- Fairing and joint face between a drone's fuselage and its detachable left wing.
- Datum: the wing joiner's axis on the joint face; y aft, z up.
- Joint face: wing section of 310 chord, 47 thick, nose at y -81.
- The fuselage's curved side lies about 16 mm inboard at the nose and 36 at the trailing edge.
- Square sleeve for the joiner, 33 mm outside, ends flush with the face.
- M5 lock stud at y +38, z +12.
- Connector at y +88, z -3: flange 12.5 x 53, body 10.7 x 41.3, floating 0.4 each way.
- Shoe 8.6 x 10.6 x 6 deep, for the pin that sets the wing's twist, at y +146, z -7.
- Indicator plate 8 x 10 x 1, flush in the upper skin at y -26.
- Load: 26 N m of twist; if the pin takes it all, 178 N on the shoe.
- 60 a year, outdoors.

One side must follow a double-curved fuselage and the other must be a flat, accurate face. I sinter it in PA12 and bond it on from outside.

Toward the fuselage the section flares by 9 mm and sinks by 2, so that it gains 7 mm above and 11 below. That gives the bond more area and rounds off the corner in the airflow. The hollow runs straight and doesn't flare, so the wall grows from 1.3 mm at the joint face to about 8 above and 12 below at the fuselage. The joint face is 2.5 mm thick.

Behind each fitting the hollow is filled, so that the shoe's 178 N and the stud's insert bear on solid nylon. The sleeve passes right through in a 33.3 mm square socket, so the joiner's bending goes into the sleeve and not into this thin shell. The connector's recess has room for its float. The shoe's seat is 0.5 mm oversize, because a jig places the shoe while the epoxy cures. A fence 12 mm high stands on the upper skin.

The part in CadQuery (millimetres):

```python
"""Left wing root.

Drawn in the aircraft's axes: x outboard from its middle, y aft from its centre of gravity, z up from the ground.
The brief's datum, the joiner's axis on the joint face, lies at (135, -12, 292).
"""

import math
import cadquery as cq

WALL = 1.3  # the shell, at the joint face
BOND_LINE = 0.12
END_RIB = 2.5
BOND = 0.3  # on the diameter of a bonded seat
PUSH = 0.2  # on the diameter of a close sintered seat
JIG_BOND = 0.5  # across the seat of a fitting that a jig places while its epoxy cures
TRAILING_EDGE = 1
INSERT_LENGTH = {2: 4, 3: 4, 4: 6, 5: 10}  # brass heat-set inserts, in holes of d + 1
FUSELAGE = [
    (-600, 11, 180, 202, 191), (-580, 28, 167, 216, 191), (-540, 53, 149, 235, 193), (-500, 73, 137, 251, 197),
    (-450, 92, 126, 268, 202), (-380, 110, 118, 291, 211), (-300, 122, 117, 315, 221), (-220, 128, 118, 337, 229),
    (-130, 127, 120, 353, 236), (-50, 124, 124, 356, 241), (60, 117, 133, 352, 246), (200, 103, 156, 343, 254),
    (350, 84, 188, 334, 265), (460, 70, 211, 329, 273), (650, 54, 238, 325, 283), (820, 45, 251, 323, 288),
    (930, 41, 257, 322, 290), (1020, 37, 261, 321, 291)]
FUSELAGE_FULL = (2.15, 2.2)  # exponents of the section above and below its widest line
ROOT_FILLET, FILLET_SAG = 9, 2
FENCE_X, FENCE_Y, FENCE_TOP = 125, 10, 326
ROOT_X = 135
ROOT_Z = 290
ROOT_FOIL = (-93, 310, 0.15, 0.04, 5)  # nose, chord, thick, camber, drop: fall from nose to trailing edge
JOINER, JOINER_R, JOINER_Y, JOINER_Z = (30, 27, 1020), 3, -12, 292  # square, so that it carries the booms' torque: outside, bore, length
JOINER_SLEEVE = (33, JOINER[0] + 0.1, 2 * ROOT_X)
STUD_COLLAR = (10, 3)
STUD_D = 5
BARREL_TOP = 9
SEAM_PLATE, SEAM_PLATE_Y = (8, 10, 1), -38  # a bright plate on each side of the root seam; the two meet when the panel is home
PIN_D, PIN_LENGTH = 6, 40
PIN_FLOAT = 1
SHOE_WALL = 1.3
SHOE_DEPTH = 6
SHOE_R = 3
PLUG_FLOAT = 0.4
ROOT_PLUG, ROOT_PLUG_BODY, ROOT_PLUG_SCREWS, ROOT_PLUG_RECESS = (12.5, 53), (10.7, 41.3), 47, 4.2  # D-sub shell B, IEC 60807; mated, the flanges lie 6.4 apart
TAPPING_PILOT = 1.7  # for a 2.2 screw in PA12
SERVO_PLUG = (10, 18, 10)

X, Y, Z = cq.Vector(1, 0, 0), cq.Vector(0, 1, 0), cq.Vector(0, 0, 1)


def between(rows, y):
    """The sizes at y on a smooth curve through the rows."""
    k = max(0, min(len(rows) - 2, sum(row[0] <= y for row in rows) - 1))
    step = rows[k + 1][0] - rows[k][0]
    t = (y - rows[k][0]) / step

    def slope(i, c):
        a, b = rows[max(i - 1, 0)], rows[min(i + 1, len(rows) - 1)]
        return step * (b[c] - a[c]) / (b[0] - a[0])

    return [(1 - t) ** 2 * ((1 + 2 * t) * rows[k][c] + t * slope(k, c)) + t * t * ((3 - 2 * t) * rows[k + 1][c] + (t - 1) * slope(k + 1, c))
            for c in range(1, len(rows[0]))]


def girth(rows, y, inset=0):
    """Half width, bottom, top and widest line at y, at a depth of inset under the skin."""
    here, behind = between(rows, y), between(rows, y + 0.1)
    return [a + way * inset * math.hypot(1, (b - a) / 0.1) for a, b, way in zip(here, behind, (-1, 1, -1, 0))]


def oval(y, inset=0):
    """The fuselage's section at y."""
    half, bottom, top, mid = girth(FUSELAGE, y, inset)
    points = []
    for k in range(13):
        across, up = math.sin(math.pi * k / 12), -math.cos(math.pi * k / 12)
        n = FUSELAGE_FULL[up < 0]
        r = (abs(across) ** n + abs(up) ** n) ** (-1 / n)
        points.append(cq.Vector(half * r * across, y, mid + r * up * (top - mid if up > 0 else mid - bottom)))
    way = cq.Vector(half * math.pi / 12, 0, 0)
    mirrored = [cq.Vector(-p.x, y, p.z) for p in points[::-1]]
    left = cq.Edge.makeSpline(points, tangents=[way, way * -1], parameters=list(range(13)), scale=False)
    right = cq.Edge.makeSpline(mirrored, tangents=[way * -1, way], parameters=list(range(13)), scale=False)
    return cq.Wire.assembleEdges([left, right])


def stations(y0, y1):
    count = math.ceil((y1 - y0) / 30)
    return [y0 + (y1 - y0) * k / count for k in range(count + 1)]


def hull(y0, y1, inset=0):
    """The fuselage from y0 to y1."""
    return cq.Solid.makeLoft([oval(y, inset) for y in stations(y0, y1)])


def flank(y, z):
    """Half the fuselage's width at the height z."""
    half, bottom, top, mid = girth(FUSELAGE, y)
    n = FUSELAGE_FULL[z < mid]
    return half * max(0, 1 - (abs(z - mid) / (top - mid if z > mid else mid - bottom)) ** n) ** (1 / n)


def skins(foil, y):
    """Lower and upper surface of a NACA four-digit section at y, from its mean line at 30% of the chord."""
    nose, chord, thick, camber, drop = foil
    u = max(0, (y - nose) / chord)
    arch = u * (0.8 - u) / 0.16 if u < 0.4 else (0.2 + u * (0.8 - u)) / 0.36
    mean = camber * chord * (arch - 0.9375) - drop * (u - 0.3)
    half = 5 * thick * chord * (0.2969 * u ** 0.5 - 0.126 * u - 0.3516 * u ** 2 + 0.2843 * u ** 3 - 0.1036 * u ** 4)
    half += u * min(TRAILING_EDGE, chord / 40) / 2
    return mean - half, mean + half


def middle(foil, y):
    return sum(skins(foil, y)) / 2


def thickness(foil, y):
    low, high = skins(foil, y)
    return high - low


def room_end(foil, inset):
    """Where the room inside a section runs out toward the trailing edge."""
    nose, chord = foil[:2]
    y = nose + chord
    while inset > 0 and thickness(foil, y) < 2 * inset + 1.5:
        y -= 0.5
    return y


def foil_points(foil, inset=0):
    """From the trailing edge over the back, round the nose and along the underside."""
    nose = foil[0]
    length = room_end(foil, inset) - nose

    def point(t):
        y = nose + length * (1 - math.cos(t * math.pi / 2))
        return cq.Vector(0, y, skins(foil, y)[t < 0])

    ts = [k / 12 for k in range(-12, 13)]
    return [point(t) + X.cross((point(t + 1e-4) - point(t - 1e-4)).normalized()) * inset for t in ts]


def outline(points):
    return cq.Wire.assembleEdges([
        cq.Edge.makeSpline(points, parameters=list(range(len(points)))),
        cq.Edge.makeLine(points[-1], points[0])])


def joint(y, z):
    """A workplane on the joint face that looks outboard, with its x down and its y aft."""
    return cq.Workplane(cq.Plane((ROOT_X, y, z), (0, 0, -1), (1, 0, 0)))


def seam_plate_place():
    """On the wing's upper skin, inboard of the root seam."""
    here, behind = (ROOT_Z + skins(ROOT_FOIL, SEAM_PLATE_Y + step)[1] for step in (0, 1))
    skin = cq.Plane((ROOT_X - SEAM_PLATE[0] / 2 - 0.1, SEAM_PLATE_Y, here), (1, 0, 0), (0, here - behind, 1))
    return cq.Workplane(skin).workplane(offset=-SEAM_PLATE[2])


def seam():
    """The places of the stud, the pin and the plug on the joint face."""
    return (
        joint(26, ROOT_Z + skins(ROOT_FOIL, 26)[1] - BARREL_TOP),
        joint(134, ROOT_Z + middle(ROOT_FOIL, 134)),
        joint(76, ROOT_Z + middle(ROOT_FOIL, 76)))


def post(place, d, z0, z1):
    """A cylinder from z0 to z1."""
    return place.workplane(offset=z0).circle(d / 2).extrude(z1 - z0)


def pad(place, size, z0, z1, radius=0):
    """A block of size[0] by size[1] from z0 to z1; a radius rounds its edges along x."""
    block = place.workplane(offset=z0).rect(size[0], size[1]).extrude(z1 - z0)
    return block.edges("|X").fillet(radius) if radius else block


def corner_radius(side):
    return JOINER_R + (side - JOINER[0]) / 2


def square_socket(place, side, depth, lead=0.6):
    """A square bore under the place, with a lead-in at its mouth."""
    plans = [
        cq.Sketch().rect(width, width).vertices().fillet(corner_radius(width)).moved(cq.Location(cq.Vector(0, 0, z)))
        for z, width in ((-depth, side), (-lead, side), (0.2, side + 2 * lead + 0.4))]
    return place.placeSketch(*plans).loft(ruled=True)


def shoe_size(d, grow=0):
    return d + 2 * SHOE_WALL + grow, d + 2 * (PIN_FLOAT + SHOE_WALL) + grow


def wing_stub():
    """The wing's root, which runs out into the fuselage in a fillet."""
    edge, foot = ([p + Z * z for p in foil_points(ROOT_FOIL, -grow)] for grow, z in ((0, ROOT_Z), (ROOT_FILLET, ROOT_Z - FILLET_SAG)))
    for k in (0, -1):
        foot[k] += Y * ROOT_FILLET
    guides = [(a + X * ROOT_X, a + X * (flank(a.y, a.z) + 3), b + X * (flank(b.y, b.z) + 1.2)) for a, b in zip(edge, foot)]
    rings = [outline([a * (1 - t) ** 2 + b * (2 * t * (1 - t)) + c * t ** 2 for a, b, c in guides]) for t in (0, 0.25, 0.5, 0.75, 1)]
    inside = outline([p + X * 40 for p in foot])
    return cq.Solid.makeSolid(cq.Shell.makeShell([
        cq.Face.makeFromWires(rings[0]),
        *cq.Workplane(obj=cq.Solid.makeLoft(rings)).faces("not %PLANE").vals(),
        *cq.Face.makeRuledSurface(rings[-1], inside).Faces(),
        cq.Face.makeFromWires(inside)]))


def make_room():
    """The room inside the shell, less the solid seats behind the joint face."""
    stud, pin, plug = seam()
    plate = seam_plate_place()
    sleeve_side = JOINER_SLEEVE[0] + 3
    section = outline([p + Z * ROOT_Z for p in foil_points(ROOT_FOIL, WALL)])
    return (
        cq.Workplane(obj=cq.Solid.extrudeLinear(section, [], X * (ROOT_X - END_RIB)))
        .cut(pad(joint(JOINER_Y, JOINER_Z), (sleeve_side, sleeve_side), 0, -ROOT_X, corner_radius(sleeve_side)))
        .cut(pad(plug, [side + 5 for side in ROOT_PLUG], 1, -SERVO_PLUG[2] - 2))
        .cut(pad(pin, shoe_size(PIN_D, 4), 1, -SHOE_DEPTH - 2, SHOE_R + 2))
        .cut(post(stud, STUD_COLLAR[0] + 4, 1, -INSERT_LENGTH[STUD_D] - 3))
        .cut(pad(plate, [side + 3 for side in SEAM_PLATE[:2]], -1.5, 5))
        .cut(post(plate, 6, -8.5, 0))
    )


def make_fence():
    foot_z = ROOT_Z + skins(ROOT_FOIL, FENCE_Y)[1] - 1
    return (
        cq.Workplane("XY", origin=(FENCE_X, FENCE_Y, foot_z))
        .ellipse(4, 20)
        .workplane(offset=FENCE_TOP - foot_z)
        .center(0, 12)
        .ellipse(1, 5)
        .loft()
    )


def make_left_wing_root():
    stud, pin, plug = seam()
    plate = seam_plate_place()
    nose, chord = ROOT_FOIL[:2]
    root = (
        cq.Workplane(obj=wing_stub())
        .union(make_fence())
        .cut(make_room())
        .cut(cq.Workplane(obj=hull(nose - 20, nose + chord + 20, -BOND_LINE)))
        .cut(square_socket(joint(JOINER_Y, JOINER_Z), JOINER_SLEEVE[0] + BOND, 50, 0.4))
    )

    # The seats of the joint face's plug, shoe and stud
    plug_screws = (
        plug.workplane(offset=1 - ROOT_PLUG_RECESS)
        .rarray(1, ROOT_PLUG_SCREWS, 1, 2)
        .circle(TAPPING_PILOT / 2)
        .extrude(-SERVO_PLUG[2] - 1)
    )
    slot_width, slot_length = shoe_size(PIN_D, -SHOE_WALL)
    shoe_slot = pin.slot2D(slot_length, slot_width, 90).extrude(-PIN_LENGTH / 2 - 2)
    root = (
        root
        .cut(pad(plug, [side + 2 * PLUG_FLOAT + 0.4 for side in ROOT_PLUG], 1, -ROOT_PLUG_RECESS, 1))
        .cut(pad(plug, [side + 2 * PLUG_FLOAT + PUSH for side in ROOT_PLUG_BODY], 0, -SERVO_PLUG[2] - 3, 2))
        .cut(plug_screws)
        .cut(pad(pin, shoe_size(PIN_D, JIG_BOND), 1, -SHOE_DEPTH, SHOE_R + JIG_BOND / 2))
        .cut(shoe_slot)
        .cut(post(stud, STUD_D + 1, 0.5, -INSERT_LENGTH[STUD_D] - 1.5))
    )

    # The seam plate's seat
    return (
        root
        .cut(pad(plate, [side + 0.4 for side in SEAM_PLATE[:2]], 0, 5))
        .cut(post(plate, TAPPING_PILOT, -7, 1))
    )


result = make_left_wing_root()
```
